One M8 x 16 button-head screw holds the middle of the machine's front sheet against the upright between the two doors. I want a sound thread for it in that upright.

The upright is a 50 x 50 mm steel tube with a 4 mm wall. Both its ends are closed by the time the sheet goes on, so nobody can reach inside. Take the tube's front face as datum. The sheet is 2 mm thick, has a 9 mm hole and must lie flat on that face, so nothing may stand proud of it. The screw's axis is on the tube's centre line, 47 mm below its top end. Behind the face there are 46 mm of depth to the far wall.

The screw carries no working load, but it will be tightened with a normal key. The frame is painted afterwards. Quantity: 80 a year.

A thread cut straight into the tube would have 4 mm of wall, or 4 / 1.25 = 3.2 turns of M8. A nut cannot be held in a closed tube. So I put a tapped boss through the wall and weld it in from the front.

It is turned from S235 bar, which welds readily to the tube, then tapped and parted off. It is 12 mm long, which gives 12 / 1.25 = 9.6 turns. The outside is 15.8 mm, for a 16 mm hole in the tube, and leaves 3.9 mm of metal round the thread.

The front end is set flush with the tube, and the weld bead, which would stand proud, is ground flush before the sheet goes on, so that the sheet lies flat. The thread runs right through: under a 2 mm sheet the screw reaches 14 mm behind the face, 2 mm past the boss, and cannot bottom before it clamps. The thread is masked when the frame is painted.

The part in FreeCAD (millimetres):

```python
"""Skin boss."""

import FreeCAD as App
import Part
from FreeCAD import Vector

WALL_BOSS, WALL_BOSS_L = {5: 10, 6: 12, 8: 16}, 12  # by thread: the holes for tapped bosses, welded flush into a tube's wall


def ring(outer, inner, high):
    return Part.makeCylinder(outer / 2, high).cut(Part.makeCylinder(inner / 2, high))


d = 8

result = ring(WALL_BOSS[d] - 0.2, d, WALL_BOSS_L)
Part.show(result)
```
